Two like drives in a dental mill each have a stepper motor beside a reducer, joined by a belt. This part ties the motor to the reducer and sets the belt's tension. In one drive the motor lies to the right, in the other to the left; 2,000 parts a year.

Datum: the reducer's rear face, on its axis, mm.
- Reducer: 5 mm input shaft, pulley already fitted; four M3 threads on a 24 circle at 45°.
- Motor: NEMA 17, M3 on a 31 square, spigot 22, front face level with the datum, axis 48 aside and 14 below.
- Pulleys, 16 across, begin 3.5 behind the datum; the 6 mm wide belt is centred at 14.5.
- Adjustment: 1 mm each way.
- Motor torque 0.13 N·m at 6.4 mm belt radius, besides the belt's tension.
- Closed housing, up to 40 °C.

Motor and reducer end in the same plane, so a flat plate joins them. Being flat, it can be turned over, and one part serves both the left and the right drive. It is laser cut from galvanised steel, 2.28 mm thick, which leaves 1.2 mm to the pulleys.

The pulley is already on the reducer's shaft. A slot 7.6 mm wide, open at the lower edge, lets the plate drop in between pulley and reducer. It also leaves room for the adjustment.

Three slots, each with 2 mm of travel, take the screws to the reducer and let the motor slide to tension the belt. The fourth thread stays unused: it lies under the belt, where no key reaches it.

The belt's working pull is 0.13 / 0.0064 = 20 N, 13.4 mm from the plate's middle. If the 11.2 mm strip above the open slot took it alone, it would bend at 20 x 13.4 / 9.7 = 28 MPa. That leaves ample room for the belt's tension.

The model, in OpenSCAD:

```openscad
// Motor bracket, for the drive whose motor lies to the right, seen from the belt.
// The origin is on the reducer's axis, in the middle of the plate's thickness: 1.14 mm behind the datum.

$fn = 96;

CLEAR_3 = 3.4;
SEAM = 0.3;
BRACKET_BOLTS = [for (a = [45 : 90 : 315]) 24 / 2 * [cos(a), sin(a)]];
SHAFT_D = 5;
MOTOR_X = 48;
MOTOR_Y = -14;
MOTOR_W = 42;
SPIGOT_D = 22;
MOTOR_BOLTS = [for (x = [-31 / 2, 31 / 2], y = [-31 / 2, 31 / 2]) [x, y]];
BRACKET_T = 2.28;
TAKE_UP = 2;
BRACKET_SLOTS = [for (i = [0 : 2]) BRACKET_BOLTS[i]];  // the fourth hole lies under the belt
CORNER_R = 2.5;

// A rectangle between two pairs of limits.
module span(u, v) {
    translate([u[0], v[0]])
        square([u[1] - u[0], v[1] - v[0]]);
}

// A slot along x, with its length taken between the centres of its ends.
module slot(length, d) {
    hull()
        for (x = [-length / 2, length / 2])
            translate([x, 0])
                circle(d = d);
}

// Rounds the outer corners, then the inner ones.
module fillet(r) {
    offset(r = -r) offset(delta = r)
        offset(r = r) offset(delta = -r)
            children();
}

half = MOTOR_W / 2;

module bracket() {
    linear_extrude(height = BRACKET_T, center = true)
        difference() {
            fillet(CORNER_R) {
                span([-15, MOTOR_X - half + 6], [-15, 15]);
                span([MOTOR_X - half, MOTOR_X + half], [MOTOR_Y - half, MOTOR_Y + half]);
            }
            translate([0, -10])  // drops over the reducer's shaft
                rotate(90)
                    slot(20, SHAFT_D + TAKE_UP + 2 * SEAM);
            for (p = BRACKET_SLOTS)  // to tension the belt
                translate(p)
                    slot(TAKE_UP, CLEAR_3);
            translate([MOTOR_X, MOTOR_Y]) {  // NEMA 17 mount
                circle(d = SPIGOT_D + 0.5);
                for (p = MOTOR_BOLTS)
                    translate(p)
                        circle(d = CLEAR_3);
            }
        }
}

bracket();
```
